This wheel turns a rubber track round at the end away from the drive, on a small crawler that works in mud.

1. Datum: the wheel's middle plane and axis.
2. The track's inner face must run on a diameter of 144 mm.
3. Two rows of guide horns stand on that face, 22 mm apart, each 14 mm wide and 16 mm high.
4. The wheel turns on two ball bearings, 20 x 47 x 14 mm, whose inner rings sit against axle shoulders 30 mm to each side of the datum.
5. A shaft seal, 47 mm outside and 7 mm wide, lies outside each bearing.
6. The fork's legs are 110 mm apart.
7. The track pulls with up to 5.3 kN.
8. 40 a year.

The horns decide the shape. A 20 mm rim runs between the two rows with 1 mm to each side, and so also guides the track. Beside the rim the wheel drops to a 62 mm hub. The horn tips pass at a radius of 56 mm, so mud has 25 mm to escape.

I turn it from 150 mm C45 bar, as the steel bears up under a gritty track. Of some 11 kg of chips only 1.2 kg come out of the bore and the rest from beside the rim, so a thick-walled tube would save little. The hub is 104 mm long, 3 mm clear of each leg. Each end has one straight seat for bearing and seal, 0.012 mm under 47 mm for a press fit, with 7.5 mm of wall round it.

The inner shoulders are 59.7 mm apart, against 60 mm on the axle. That 0.3 mm keeps the two bearings from being clamped against each other.

CAD program (CadQuery, mm):

```python
"""Idler. Its rim runs between the guide horns."""

import cadquery as cq

HORN_GAP = 22
WHEEL_R = 72
WHEEL_W = 104
WHEEL_BEARING = (20, 47, 14)
WHEEL_SEAL_W = 7
WHEEL_FLOAT = 0.3
BEARING_PRESS = 0.012

BEARING_Z = WHEEL_W / 2 - WHEEL_SEAL_W - WHEEL_BEARING[2] - 1
EDGE = 0.8


def wheel_bore(wheel):
    """Each seat takes a bearing and a seal; the second is deeper, so that the bearings are not nipped."""
    seat_d = WHEEL_BEARING[1] - BEARING_PRESS
    depth = WHEEL_W / 2 - BEARING_Z
    return (
        wheel.faces(">Z").workplane(origin=(0, 0, 0))
        .cboreHole(40, seat_d, depth + WHEEL_FLOAT)
        .faces("<Z").workplane(origin=(0, 0, 0))
        .hole(seat_d, depth)
    )


rim = HORN_GAP / 2 - 1
disc = cq.Workplane("XY").cylinder(2 * rim, WHEEL_R).edges("%CIRCLE").chamfer(EDGE)
wheel = wheel_bore(cq.Workplane("XY").cylinder(WHEEL_W, 62 / 2).union(disc))

result = (
    wheel.faces("<Z or >Z").edges().chamfer(EDGE)
    # the inner edges of the bearing shoulders
    .edges("%CIRCLE").edges(cq.selectors.RadiusNthSelector(0)).chamfer(EDGE)
)
```
